A battery fan for the hand needs an impeller that blows forward and is driven directly by a small motor at up to 4,300 rpm. Measured from the motor's front plate, its 2 mm shaft ends 8 mm ahead and its bearing stands out 1.2 mm. The motor is 24.4 mm across, and a 27.6 mm cup holds it from 2.9 mm behind the plate; three clips within a 27 mm circle reach 2.7 mm ahead. Fixed parts leave a bore of 81.7 mm; the guard in front begins 10.3 mm ahead of the plate, and the rear guard lies 8 mm or more behind it. Blades must clear all of this by 1.5 mm. The air should be felt at 60 cm, on well under a watt. The yearly number is 200,000, and the impeller goes on by a push, without glue or screw.

The bore less 1.5 mm a side allows 78.7 mm, and I use 78.6 mm, since a larger disc moves the same air with less power.

Five blades follow one screw surface with a lead of 65 mm. They measure 1.2 mm along the axis, which makes them 1.0 mm thick at the hub and nearly 1.2 mm at the tip. Their angle falls from 34° at the hub to 15° at the tip, so all radii push the air forward equally. At the full 4,300 rpm that is 4.6 m/s before slip.

Each blade covers at most 43° of its 72° share, so the blades don't overlap and a two-part mould with a stepped parting draws them. The material is polypropylene, light and tough if something touches the blades. It is gated in the middle of the hub for balance.

The hub, 31 mm across, is hollow and reaches over the motor's front and the clips, which it clears by 0.7 mm. Inside, a boss takes the shaft over 6.3 mm. Its hole has three flats that each bite 0.1 mm into the fit, and the shaft's end sets the depth.

The model, in FreeCAD:

```python
"""Impeller. z points forward, and the motor's front plate lies at z = -MOTOR_Y."""

import math
import FreeCAD as App
import Part
from FreeCAD import Vector

DRAFT = 1
BLADES, BLADE_R, BLADE_T, BLADE_PHASE = 5, 39.3, 1.2, 63
BLADE_EDGE = [(38.4, 13), (33.5, 24), (28, 31.5), (22, 37), (15, 43)]  # leading edge: radius, angle
BLADE_ARC, BLADE_Z, BLADE_RISE = (-3, 47), -3.4, 9
HUB_R, HUB_TOP, HUB_BACK, HUB_WALL = 15.5, 6.5, -4, 1.4
MOTOR_Y = 3.1
SHAFT_D = 2
SHAFT_L = 8
BEARING_L = 1.2
SHAFT_GRIP = 0.2

ORIGIN, Z_AXIS = Vector(0, 0, 0), Vector(0, 0, 1)


def slope(degrees):
    return math.tan(math.radians(degrees))


def polar(radius, degrees):
    return radius * math.cos(math.radians(degrees)), radius * math.sin(math.radians(degrees))


def wound(points, rise, arc):
    """A (radius, z) section swept about z through arc degrees while it rises."""
    radius = sum(p[0] for p in points) / len(points)
    z = sum(p[1] for p in points) / len(points)
    helix = Part.makeHelix(rise * 360 / abs(arc), rise, radius, 0, arc < 0)
    helix.translate(Vector(0, 0, z))
    section = Part.makePolygon([Vector(r, 0, h) for r, h in points + points[:1]])
    return Part.Wire(helix.Edges).makePipeShell([section], True, True)


def blade_sheet(below, above, outer):
    """The blades' screw surface, thickened."""
    inner = HUB_R - HUB_WALL / 2
    section = [(inner, BLADE_Z - below), (outer, BLADE_Z - below), (outer, BLADE_Z + above), (inner, BLADE_Z + above)]
    return wound(section, BLADE_RISE, BLADE_ARC[0] - BLADE_ARC[1]).rotated(ORIGIN, Z_AXIS, BLADE_ARC[1])


blade_z = HUB_BACK - 1
center = Vector(0, 0, blade_z)
corner = Vector(BLADE_R, 0, blade_z)
tip = Vector(*polar(BLADE_R, 8), blade_z)
edge_points = [tip] + [Vector(*polar(*p), blade_z) for p in BLADE_EDGE]
leading_edge = Part.BSplineCurve()
leading_edge.interpolate(edge_points)
outline = Part.Wire([
    Part.LineSegment(center, corner).toShape(),
    Part.Arc(corner, Vector(*polar(BLADE_R, 4), blade_z), tip).toShape(),
    leading_edge.toShape(),
    Part.LineSegment(edge_points[-1], center).toShape(),
])
blade = Part.Face(outline).extrude(Vector(0, 0, HUB_TOP - HUB_BACK + 2))
blade = blade.makeFillet(3, [max(blade.Edges, key=lambda e: e.CenterOfMass.x)])
blade = blade.common(blade_sheet(BLADE_T / 2, BLADE_T / 2, BLADE_R + 1))

# behind a blade the hub's draft runs the other way
core_r, core_h = HUB_R - 0.4, HUB_TOP - HUB_BACK
core = Part.makeCone(core_r + core_h * slope(DRAFT), core_r, core_h, Vector(0, 0, HUB_TOP), -Z_AXIS)
relief = blade_sheet(BLADE_RISE + 3, 0, HUB_R + 1).cut(core)

nose, under = BEARING_L - MOTOR_Y + 0.5, HUB_TOP - HUB_WALL
profile = [(0, HUB_TOP), (0, nose + 1.5), (SHAFT_D / 2 + 0.3, nose), (2.3, nose), (2.4, under), (HUB_R - HUB_WALL - 0.16, under),
           (HUB_R - HUB_WALL, HUB_BACK), (HUB_R, HUB_BACK), (HUB_R - 0.18, HUB_TOP)]
section = Part.makePolygon([Vector(0, r, z) for r, z in profile + profile[:1]])
impeller = Part.Face(section).revolve(ORIGIN, Z_AXIS, 360)
for z, radius in ((under, 0.4), (HUB_TOP, 0.6)):
    rims = [e for e in impeller.Edges if all(abs(v.Z - z) < 0.01 for v in e.Vertexes)]
    impeller = impeller.makeFillet(radius, rims)

# three crush ribs bite on the shaft, whose end sets the depth
bore_l = SHAFT_L - MOTOR_Y - nose
rib_r = (SHAFT_D - SHAFT_GRIP) / 2 / math.cos(math.pi / 3)
triangle = Part.makePolygon([Vector(*polar(rib_r, a), nose) for a in (0, 120, 240, 0)])
bore = Part.makeCylinder(SHAFT_D / 2 + 0.1, bore_l, Vector(0, 0, nose + bore_l), -Z_AXIS)
bore = bore.common(Part.Face(triangle).extrude(Vector(0, 0, bore_l)))
impeller = impeller.cut(bore)

for i in range(BLADES):
    angle = BLADE_PHASE + i * 360 / BLADES
    impeller = impeller.cut(relief.rotated(ORIGIN, Z_AXIS, angle))
    impeller = impeller.fuse(blade.rotated(ORIGIN, Z_AXIS, angle))

result = impeller.removeSplitter()
Part.show(result)
```
